- Cross member at the front or rear of a cold saw's wheeled base. With two long members it forms the rectangular frame into which the cabinet is lowered.
- Heights are from the top of the castor plates. One plate lies under each corner and reaches 100 mm along this member; the castor axes are 532 mm apart.
- The cabinet is 600 mm wide and 710 mm deep, with 3 mm walls standing along its bottom edge. It rests on the frame and may shift no more than 1 mm to each side.
- The long members adopt the section and corner joint chosen here.
- A removable cover on the cabinet's rear face ends 40 mm up; the frame stays below it.
- Load: half of 550 kg, or 2.7 kN, spread along the member.
- Workshop floor, with splashes of coolant.
- 300 a year.

The member has to carry the cabinet's edge and also keep it from sliding off. An angle does both: the flat leg is the shelf and the upright leg the fence.

I use 35 × 35 × 5 mm angle in S235, sawn to length. It has to be drawn angle with a sharp inner corner, of 1 mm radius at most. Hot-rolled angle has a radius of about 5 mm there, and the lower edge of the cabinet wall, 1 mm from the upright leg, would ride 2 mm up on it instead of resting on the shelf. The upright leg ends 35 mm over the castor plates, 5 mm below the rear cover. The cabinet wall stands 1 mm from that leg, so its weight comes down close to the heel and hardly twists the section.

Taken as a beam between the castor axes, it sees 2,700 × 532 / 8 = 180 N m. With a section modulus of about 1,490 mm³ that is some 120 MPa, about half the yield strength.

The length is 600 + 2 × 1 + 2 × 5 = 612 mm. Both ends are mitred at 45° in plan, so that shelf and fence run round the corner without a gap and can be welded along the whole cut.

CAD program (CadQuery, mm):

```python
"""Trolley end."""

import cadquery as cq

RAIL, RAIL_T, RAIL_PLAY = 35, 5, 1
SIDE = 300
FRAME_Y = SIDE + RAIL_PLAY + RAIL_T
length = 2 * FRAME_Y

rail = (
    cq.Workplane("YZ")
    .polyline([(0, 0), (RAIL, 0), (RAIL, RAIL_T), (RAIL_T, RAIL_T), (RAIL_T, RAIL), (0, RAIL)])
    .close()
    .extrude(length)
)
mitres = (
    cq.Workplane("XY")
    .polyline([(0, 0), (length, 0), (length - RAIL, RAIL), (RAIL, RAIL)])
    .close()
    .extrude(RAIL)
)

result = rail.intersect(mitres)
```
